On the turbine shaft of a pool cleaner, something must keep the rotor from wandering toward the far bearing.

- Shaft: 10 mm across, 525 rpm, under chlorinated water without grease.
- Taking the rotor hub's end face as zero, the flange of the bearing's sleeve begins 105.4 mm along the shaft. That flange is 17.6 mm across; the hub is about 16.
- Rotor, sleeve and this part all turn with the shaft. They need a few tenths of end play in all, wet or dry, so that the bearings aren't squeezed.
- The shaft lies in a trough 18 mm wide at its floor.
- It carries only light end thrust.
- 30,000 are needed a year.

A plain tube does this job: 14 mm outside, 10.4 mm inside and 105 mm long. It leaves 0.4 mm of end play and slides freely over the shaft. The 1.8 mm wall bears fully on both hub and flange, and 2 mm remain to each side of the trough.

The play is only 0.4% of the length, which rules out nylon: it can grow by more than that as it takes up water, and would then load the bearings from the side. Acetal swells far less, and it rubs on wet steel without grease.

A tube without features needs no mould. It is sawn from extruded stock, and the saw's stop sets the one length that matters.

CAD program (OpenSCAD, mm):

```openscad
// Long spacer.

$fn = 96;

JOURNAL_Y = 71.5;
RACE_AT = 4.2;
SLEEVE_FLANGE = 1.8;
SPACER_D = 14;
SPACER_BORE = 10.4;
TURBINE_Y = 42;
ROTOR_HUB = 21;
SLEEVE_Y = JOURNAL_Y + RACE_AT - SLEEVE_FLANGE;
LONG_SPACER_L = SLEEVE_Y + TURBINE_Y - ROTOR_HUB / 2 - 0.4;

linear_extrude(LONG_SPACER_L)
    difference() {
        circle(d = SPACER_D);
        circle(d = SPACER_BORE);
    }
```
